- Holds the upright shaft of a slurry pump, its bearings and its seals.
- Datum: the pump casing's top face; up is positive. The casing has a 90 mm bore and six M10 threads on a 132 mm circle.
- Two 33205 bearings (25 × 52 × 22): +23.75 to +45.75, and +78.25 to +100.25. Both go in from above.
- Lip seal 25 × 42 × 7 from +11. Face seal's fixed ring, in a 41.5 mm rubber cup, from −18 to −10. Oil between the seals, filled separately from the bearings' oil.
- The motor's carrier seats at +106, with four M8 screws on a 72 mm circle and an 86 × 3 O-ring. Its 51.92 mm spigot enters the bearings' bore down to +100.8, and stops the upper bearing through a shim.
- Thrust about 3 kN downward.
- It sits far ahead of the vehicle's wheels, so mass counts.
- 30 a year.

Both bearings must share one axis, and oil and slurry must stay apart. At 30 a year a pattern is hard to justify, so the housing is turned from continuous-cast ductile iron bar.

One straight bore of 51.98 mm holds both bearings and is finished in a single chucking. It ends on a shoulder at +23.75. The thrust there is 3,000 N over 687 mm², or 4.4 MPa. Below it come the lip seal's 42 mm seat, an oil chamber of about 9.5 ml, and a 40 mm bore that squeezes the face seal's cup. If the 42 mm seat ran straight up to the shoulder, it would begin at a sharp corner, and the bearings' 4 mm drain hole would open into it just below with a sharp edge; both could shave the seal, which is up to 0.3 mm oversize when free, as it is pressed in from above. So the bore is 42.75 mm wide from the shoulder to below the hole, and the seal slips past both. A lead-in 0.8 mm deep at 25° then guides it into its seat, which begins at +18. The wider bore costs the shoulder 50 mm², and the hole needs only deburring.

The spigot is 89.95 mm across, with an O-ring groove. A 14 mm flange takes the six screws. An M8 × 1 plug in its rim serves the chamber; another, just under the lower bearing, drains the bearings' oil.

Between the ends the outside narrows from 100 to 72 mm over 48 mm, which saves 1.3 kg and leaves a 10 mm wall. The full diameter returns at the top, round the M8 threads.

The part in FreeCAD (millimetres):

```python
"""Bearing housing. z = 0 lies 118 below the brief's datum, the casing's top face; up is the same."""

import FreeCAD as App
import Part
from FreeCAD import Vector
from math import cos, hypot, radians, sin, tan

PITCH = {3: 0.5, 4: 0.7, 5: 0.8, 6: 1, 8: 1.25, 10: 1.5, 12: 1.75, 16: 2, 20: 2.5}
CLEAR = {3: 3.2, 4: 4.5, 6: 6.6, 8: 9, 10: 11, 12: 13.5, 20: 21, 26: 27, 30: 31}
N7 = -0.02
VOLUTE_SEAT = 118
SPIGOT_D = 90
HOUSING_BOLT_R = 66
HOUSING_BOLTS = [(HOUSING_BOLT_R * cos(radians(a)), HOUSING_BOLT_R * sin(radians(a))) for a in range(0, 360, 60)]
HOUSING_Z0 = 100
HOUSING_FLANGE = 132
HOUSING_TOP = 224
LANTERN_SCREWS = [(36 * cos(radians(a)), 36 * sin(radians(a))) for a in range(45, 360, 90)]
GROOVE_W = 4
GROOVE_DEPTH = 2.4
LANTERN_RING_R = 44.5
OIL_PLUG_Z, OIL_PLUG_ANGLE, OIL_WAYS = (125, 139, 258), -30, (7, 4)  # seal chamber, drain, and a filler that is in the motor's carrier, not here; the first two's bores
PUMP_BEARING = (25, 52, 22)
PUMP_COLLAR = (163.75, 196.25)
PUMP_BEARING_Z = (PUMP_COLLAR[0] - PUMP_BEARING[2], PUMP_COLLAR[1])
PUMP_SEAL_Z = 129
PUMP_SEAL_LEAD = (21.375, 136, 136.8)  # radius above it, from, to; the lip seal slips past the drain hole, and is squeezed only below it
PUMP_RING_Z = 112
HOUSING_WAIST = (36, 148, 196)  # radius, from, to
LANTERN_TAP = (18, 22)

Z = Vector(0, 0, 1)


def revolved(*corners):
    """A profile of (radius, z), revolved about z."""
    points = [Vector(r, 0, z) for r, z in corners]
    solid = Part.Face(Part.makePolygon(points + points[:1])).revolve(Vector(0, 0, 0), Z, 360)
    if solid.Volume < 0:
        solid.reverse()
    return solid


def blind_tap(d, depth, drilled, pitch=None, way=0, length=0):
    """The room of a blind tapped hole, down from z = 0: thread, core drill and its 140 degree point.

    A bore of diameter way, if any, goes on from it down to length.
    """
    core = (d - (pitch or PITCH[d])) / 2
    corners = [(0, 0), (d / 2, 0), (d / 2, -depth), (core, -depth)]
    if way / 2 < core:
        corners += [(core, -drilled), (way / 2, -drilled - (core - way / 2) * tan(radians(20)))]
    if way:
        corners += [(way / 2, -length), (0, -length)]
    return revolved(*corners)


def make_ring(bore, outside, width):
    """A bearing ring, washer or seal, standing on z = 0."""
    return Part.makeCylinder(outside / 2, width).cut(Part.makeCylinder(bore / 2, width))


OIL_HOLES = [App.Placement(Vector(r * cos(radians(OIL_PLUG_ANGLE)), r * sin(radians(OIL_PLUG_ANGLE)), z),
                           App.Rotation(Z, OIL_PLUG_ANGLE) * App.Rotation(Vector(0, 1, 0), 90))
             for r, z in zip((82, 50), OIL_PLUG_Z)]
OIL_TAP = (10, 13)  # thread and core hole of M8 x 1


def face_groove(r, z):
    return make_ring(2 * r - GROOVE_W, 2 * r + GROOVE_W, GROOVE_DEPTH).translated(Vector(0, 0, z - GROOVE_DEPTH))


spigot, seat, low, top = SPIGOT_D / 2 - 0.025, (PUMP_BEARING[1] + N7) / 2, HOUSING_Z0, HOUSING_TOP
waist, hip, neck = HOUSING_WAIST
slip, lead_low, lead_top = PUMP_SEAL_LEAD
housing = revolved((20.5, low), (spigot - 1, low), (spigot, low + 1), (spigot, PUMP_RING_Z - 2), (42.5, PUMP_RING_Z - 2), (42.5, PUMP_RING_Z + 2), (spigot, PUMP_RING_Z + 2), (spigot, VOLUTE_SEAT),
                   (81, VOLUTE_SEAT), (82, VOLUTE_SEAT + 1), (82, HOUSING_FLANGE - 1), (81, HOUSING_FLANGE), (50, HOUSING_FLANGE), (50, hip), (waist, hip), (waist, neck), (50, neck),
                   (50, top - 1), (49, top), (seat + 1, top), (seat, top - 1),
                   (seat, PUMP_BEARING_Z[0]), (slip, PUMP_BEARING_Z[0]), (slip, lead_top), (21, lead_low), (21, PUMP_SEAL_Z), (18, PUMP_SEAL_Z), (18, low + 13), (15, low + 13), (15, low + 8), (20, low + 8), (20, low + 0.5))
for x, y in HOUSING_BOLTS:
    housing = housing.cut(Part.makeCylinder(CLEAR[10] / 2, HOUSING_FLANGE - VOLUTE_SEAT, Vector(x, y, VOLUTE_SEAT)))
for x, y in LANTERN_SCREWS:
    housing = housing.cut(blind_tap(8, *LANTERN_TAP).translated(Vector(x, y, top)))
for hole, way in zip(OIL_HOLES, OIL_WAYS):
    tap = blind_tap(8, *OIL_TAP, 1, way, hypot(hole.Base.x, hole.Base.y))
    housing = housing.cut(tap.transformed(hole.toMatrix()))
housing = housing.cut(face_groove(LANTERN_RING_R, top))

result = housing.removeSplitter()
Part.show(result)
```
